Design the cam that lifts the pen of a drawing machine. It sits on a stepper's 5 mm shaft, which has a flat 2 mm from its axis. A ball bearing, 7 across and 3 wide, rides on the cam straight above the shaft; its centre must rise from 8.5 to 18.5 mm above the shaft's axis within half a turn, and it presses down with about 2.5 N. The motor holds 0.052 N m at most and can give 0.036 steadily. It has no position sensor, so at power-on the cam runs against a fixed 3 mm pin, 12 mm below the axis and 8 mm to one side, and must not jam there. The space along the shaft is 10 mm between two plates, with the bearing 2 mm from the outer one. It works dry and indoors, and 1,500 are made a year.

A round disc on an off-centre bore gives the lift without a special profile. The bearing's centre must go from 8.5 to 18.5, so the throw is 5 and the disc's radius is 13.5 - 3.5 = 10. The steepest lift costs 2.5 N x 5.3 mm = 13 N mm, little more than a third of what the motor gives steadily.

The disc is turned from 6061 bar, and the 5 mm bore is reamed off centre last. It is 6 thick, twice the bearing's width, so the two need no exact alignment along the shaft.

Only half the rim is used. On the idle side a flat is milled 6.5 mm from the bore's axis, and it does two jobs. An M3 set screw enters there, with 4 mm of thread, and bears on the shaft's flat. The same face meets the pin, whose near side is also 8 - 1.5 = 6.5 mm from the axis, so it lands square. The push is 0.052 / 0.012 = 4.3 N and cannot wedge.

The model, in OpenSCAD:

```openscad
// Cam. Half a turn lifts the pen; the flat on the idle side takes the set screw, and meets the homing pin squarely.

$fn = 96;

SHAFT_D = 5;
CAM_D = 20;
CAM_THROW = 5;
CAM_T = 6;
CAM_FLAT = 6.5;
CHAMFER = 0.3;
eps = 0.01;

module disc(d, h, c) {
    rotate_extrude()
        polygon([
            [0, 0],
            [d / 2 - c, 0],
            [d / 2, c],
            [d / 2, h - c],
            [d / 2 - c, h],
            [0, h]
        ]);
}

module cam() {
    difference() {
        translate([CAM_THROW, 0, 0])
            disc(CAM_D, CAM_T, CHAMFER);

        // flat
        translate([CAM_THROW - CAM_D, CAM_FLAT, -eps])
            cube([2 * CAM_D, CAM_D, CAM_T + 2 * eps]);

        // shaft
        translate([0, 0, -eps])
            cylinder(d = SHAFT_D, h = CAM_T + 2 * eps);

        // set screw
        translate([0, 0, CAM_T / 2])
            rotate([-90, 0, 0])
                cylinder(d = 3, h = CAM_FLAT + eps);  // M3
    }
}

cam();
```
